This stud is the shoulder of an indicator stand's arm: it joins the arm's lower socket to a lever on the base. Take the ball's centre as datum.

The socket has a spherical seat of 20 mm bore and a 17.8 mm mouth. A hardened cup presses on the ball from above. The socket's barrel has a 14 mm radius and a side notch 12.8 mm wide, in which the stud must fold to 90°; elsewhere it must lean 20°. The stud enters the socket from behind.

The lever's top face is 20.5 mm below the centre, tapped M12 × 1, 4 mm deep. A lock nut 6 mm high sits on it.

Locking presses the ball with 2.4 kN, or 3.2 kN from a strong hand. A knock on the arm puts 7 N·m on the stud at the lever's face. Quantity: 4,000 a year, for oily workshops.

The ball is 19.9 mm across, 0.1 mm under its seat, and too large for the 17.8 mm mouth. The shank must pass that mouth from behind, so it has no flange, and the lock nut takes that place. The neck and the M12 thread share one diameter, 12 mm, which leaves 0.4 mm each side in the notch.

The stud ends 24.5 mm below the centre, which puts 4 mm of thread in the lever without reaching through. At the thread's root, about 10.8 mm, 7 N·m gives 7,000 / 123 = 57 MPa, so strength is no problem; wear of the ball is.

I turn it from C45, harden and grind the ball, and leave the thread soft and tough. The ball's crown is cut to a small flat, 2.8 mm across. Blackening is enough against workshop air.

CAD program (CadQuery, mm):

```python
"""Lower ball stud."""

from math import cos, radians, sin, sqrt
import cadquery as cq

BORE = 20
NECK = 12
SHOULDER = 20.5
PITCH = 1
BALL_PLAY = 0.1
CROWN_ANGLE = 82
STUD_IN = 4


def polar(r, angle):
    return r * cos(radians(angle)), r * sin(radians(angle))


def core(d, pitch):
    """Radius just under a thread's root, where the tip's chamfer starts."""
    return d / 2 - 0.7 * pitch


r, neck = (BORE - BALL_PLAY) / 2, NECK / 2
root, tip = core(NECK, PITCH), -SHOULDER - STUD_IN
crown, throat = polar(r, CROWN_ANGLE), (neck, -sqrt(r * r - neck * neck))

result = (
    cq.Workplane("XZ")
    .moveTo(0, tip)
    .lineTo(root, tip)
    .lineTo(neck, tip + neck - root)
    .lineTo(*throat)
    .threePointArc((r, 0), crown)
    .lineTo(0, crown[1])
    .close()
    .revolve(360, (0, 0, 0), (0, 1, 0))
)
```
